- Job: carry the drive from a motor's pinion to the hollow input sleeve of a robot's turret reducer.
- Datum: the sleeve's seat face, 180 mm across, at height 0.
- Sleeve: a 136 mm spigot 15 mm high, and six M8 threads on a 162 mm circle. A cable tube of 120 mm passes through the middle.
- Pinion: 25 teeth, module 2.5, 20°, its axis 175 mm from the sleeve's; its teeth cover heights from -1 to 27 mm.
- Room: a chamber of 160 mm radius, with its roof at 32 mm.
- Load: 337 N m at peak, both ways, at up to 640 rpm, in grease.
- The turret must place cartons closely, so little backlash and run-out.
- Quantity: 200 a year.

The centre distance fixes the tooth count: 2 x 175 / 2.5 - 25 = 115. That makes a pitch circle of 287.5 mm and a tip circle of 292.5, which clears the chamber by almost 14 mm.

The teeth are 25 mm wide, inside the pinion's face. At peak they carry 337 / 0.144 = 2,340 N, and bend at about 2,340 / (25 x 2.5 x 0.45) = 83 MPa. Wear matters more than strength here, so the blank is turned from 16MnCr5, hobbed and case-hardened. Bore and seat face are ground afterwards, because hardening moves them and they set the run-out. It warps the teeth too, so the hob leaves a grinding allowance on their flanks, which are ground last, true to the bore.

Inside the rim the web is only 14 mm thick. The M8 heads then stay below the rim's top face, and nearly 3 kg of spinning steel is saved. The 136 mm bore centres the gear, so the six screws only clamp it.

The model, in build123d:

```python
"""Centre gear."""

import math
from collections import namedtuple
from build123d import *

STOCK = 4
LEAD_IN = 0.8
PITCH = {3: 0.5, 4: 0.7, 5: 0.8, 6: 1, 8: 1.25, 10: 1.5, 12: 1.75, 14: 1.5, 16: 2, 18: 1, 20: 2.5, 24: 3, 35: 1.5, 45: 1.5, 65: 2}
CLEARANCE = {3: 3.4, 4: 4.5, 5: 5.5, 6: 6.6, 8: 9, 10: 11, 12: 13.5, 16: 17.5, 20: 24}
DRILL_POINT = 140
MODULE = 2.5
GEAR_TEETH = 115
GEAR_Z = (405, 430)
Hub = namedtuple("Hub", "x y r")  # an outline runs round this centre; a plain (x, y, r) is a rounded corner
Seat = namedtuple("Seat", "on d depth cored at over fit", defaults=(0, 0, ((0, 0),), STOCK + 1, False))  # a round face or bore
Flat = namedtuple("Flat", "on x0 y0 x1 y1 over", defaults=(STOCK + 1,))  # a pad milled level
Holes = namedtuple("Holes", "on at d depth kind point countersink", defaults=("drill", DRILL_POINT, 0))  # drill, tap or ream
Ring = namedtuple("Ring", "on inner outer depth at over fit", defaults=(((0, 0),), 1, False))  # a groove in a face, or the room round a spigot


def polar(r, angle, about=(0, 0)):
    return about[0] + r * math.cos(math.radians(angle)), about[1] + r * math.sin(math.radians(angle))


def ring(d, count, start=0, about=(0, 0)):
    return [polar(d / 2, start + 360 * k / count, about) for k in range(count)]


def up(z, at=(0, 0)):
    """A face that looks along +Z."""
    return Plane((*at, z), (1, 0, 0), (0, 0, 1))


def outline(nodes, inset=0.0):
    """A face bounded by tangent lines and arcs, anticlockwise through hubs and rounded corners."""

    def normals(circles):
        pairs = zip(circles, circles[1:] + circles[:1])
        return [math.atan2(b[1] - a[1], b[0] - a[0]) - math.acos((a[2] - b[2]) / math.dist(a[:2], b[:2])) for a, b in pairs]

    def spot(circle, angle):
        return Vector(circle[0] + circle[2] * math.cos(angle), circle[1] + circle[2] * math.sin(angle))

    ways = normals([n if isinstance(n, Hub) else (*n[:2], 0) for n in nodes])
    arcs = []
    for node, before, after in zip(nodes, ways[-1:] + ways, ways):
        x, y, r = node
        turn = (after - before) % math.tau
        if not isinstance(node, Hub):
            if turn > math.pi:
                turn, r = turn - math.tau, -r
            x, y, _ = spot((x, y, -r / math.cos(turn / 2)), before + turn / 2)
        arcs.append([spot((x, y, r - inset), before + turn * k / 2) for k in range(3)])
    edges = []
    for arc, following in zip(arcs, arcs[1:] + arcs[:1]):
        if arc[0] != arc[2]:
            edges.append(Edge.make_three_point_arc(*arc))
        edges.append(Edge.make_line(arc[2], following[0]))
    return Face(Wire(edges))


def turned(profile, on=Plane.XY):
    """A solid of revolution about the plane's normal, from (radius, height) or (radius, height, corner radius)."""
    with BuildPart() as body:
        revolve(on.location * (Plane.XZ * outline([(*p, 0)[:3] for p in profile])), Axis(on.origin, on.z_dir))
    return body.part


def rod(d, z0, z1, on=Plane.XY, bore=0):
    return turned([(bore / 2, z0), (d / 2, z0), (d / 2, z1), (bore / 2, z1)], on)


def drilled_depth(holes):
    """How deep the drill's full diameter goes."""
    return holes.depth + (2 * PITCH[holes.d] if holes.kind == "tap" else 0)


def drill_size(holes):
    return {"drill": holes.d, "ream": holes.d - 0.3, "tap": round(holes.d - PITCH.get(holes.d, 0) + 0.01, 1)}[holes.kind]


def cutter(cut):
    """What one machined feature takes away, about its own origin."""
    if isinstance(cut, Flat):
        return Solid.make_box(cut.x1 - cut.x0, cut.y1 - cut.y0, cut.over, Plane((cut.x0, cut.y0, 0)))
    if isinstance(cut, Ring):
        r = cut.inner / 2
        tip = [(r - LEAD_IN, cut.over), (r - LEAD_IN, 0), (r, -LEAD_IN)] if cut.fit else [(r, cut.over)]
        return turned([(r, -cut.depth), (cut.outer / 2, -cut.depth), (cut.outer / 2, cut.over), *tip])
    r = cut.d / 2
    if isinstance(cut, Seat):
        mouth = [(r, -LEAD_IN), (r + LEAD_IN, 0), (r + LEAD_IN, cut.over)] if cut.fit else [(r, cut.over)]
        return turned([(0, -cut.depth), (r, -cut.depth), *mouth, (0, cut.over)])
    core, end = drill_size(cut) / 2, drilled_depth(cut)
    step = {"drill": [], "ream": [(r, -end)], "tap": [(core, -cut.depth), (r, -cut.depth)]}[cut.kind]
    mouth = [(r, r - cut.countersink / 2), (cut.countersink / 2 + 0.5, 0.5)] if cut.countersink else [(r, 0.5)]
    return turned([(0, -end - core / math.tan(math.radians(cut.point / 2))), (core, -end), *step, *mouth, (0, 0.5)])


def places(cut):
    return [cut.on.location * Pos(*p) for p in getattr(cut, "at", [(0, 0)])]


def machine(cuts):
    """Takes a table of seats, flats, rings and holes off the part being built."""
    for stage in range(3):  # faces, then fits, then holes
        chosen = [cut for cut in cuts.values() if stage == (2 if isinstance(cut, Holes) else getattr(cut, "fit", 0))]
        if chosen:
            add([tool.moved(place) for cut in chosen for tool in [cutter(cut)] for place in places(cut)], mode=Mode.SUBTRACT)


def chamfered(profile):
    points = []
    for before, corner, after in zip(profile[-1:] + profile, profile, profile[1:] + profile[:1]):
        here = Vector(*corner[:2])
        points += [tuple(here + (Vector(*p[:2]) - here).normalized() * corner[2])[:2] for p in (before, after)] if len(corner) > 2 else [corner]
    return points


def lathe_part(profile, cuts=None):
    with BuildPart() as part:
        with BuildSketch(Plane.XZ):
            Polygon(*chamfered(profile), align=None)
        revolve(axis=Axis.Z)
        machine(cuts or {})
    return part.part


BACKLASH, PRESSURE_ANGLE = 0.1, math.radians(20)
GEAR_WIDTH, GEAR_WEB, GEAR_RIM, GEAR_BORE, GEAR_CIRCLE = GEAR_Z[1] - GEAR_Z[0], 14, 125, 136, 162
CENTRE_GEAR = [(GEAR_BORE / 2, 0, LEAD_IN), (MODULE * (GEAR_TEETH / 2 + 1), 0), (MODULE * (GEAR_TEETH / 2 + 1), GEAR_WIDTH),
               (GEAR_RIM, GEAR_WIDTH), (GEAR_RIM - 5, GEAR_WEB), (GEAR_BORE / 2, GEAR_WEB, LEAD_IN)]
CENTRE_GEAR_CUTS = {"screw holes": Holes(up(GEAR_WEB), ring(GEAR_CIRCLE, 6), CLEARANCE[8], GEAR_WEB)}


def gear_face(teeth):
    pitch = MODULE * teeth / 2
    base, root, tip = pitch * math.cos(PRESSURE_ANGLE), pitch - 1.25 * MODULE, pitch + MODULE

    def half_tooth(r):
        angle = math.acos(min(base / r, 1))
        return math.degrees((math.pi * MODULE / 2 - BACKLASH) / (2 * pitch) + math.tan(PRESSURE_ANGLE) - PRESSURE_ANGLE - math.tan(angle) + angle)

    edges, radii = [], (max(base, root), pitch, tip)
    for k in range(teeth):
        middle = 360 * k / teeth
        rising, falling = ([polar(r, middle + way * half_tooth(r)) for r in (root, *radii)] for way in (-1, 1))
        edges += [Edge.make_three_point_arc(*rising[1:]), Edge.make_line(rising[3], falling[3]), Edge.make_three_point_arc(*falling[:0:-1])]
        edges += [Edge.make_line(*flank[:2]) for flank in (rising, falling) if base > root]
        edges.append(Edge.make_line(falling[0], polar(root, middle + 360 / teeth - half_tooth(root))))
    return Face(Wire(edges))


with BuildPart() as gear:
    extrude(gear_face(GEAR_TEETH), GEAR_WIDTH, dir=(0, 0, 1))
    add(rod(2 * GEAR_RIM + 10, 0, GEAR_WIDTH) - lathe_part(CENTRE_GEAR), mode=Mode.SUBTRACT)
    machine(CENTRE_GEAR_CUTS)

result = gear.part
```
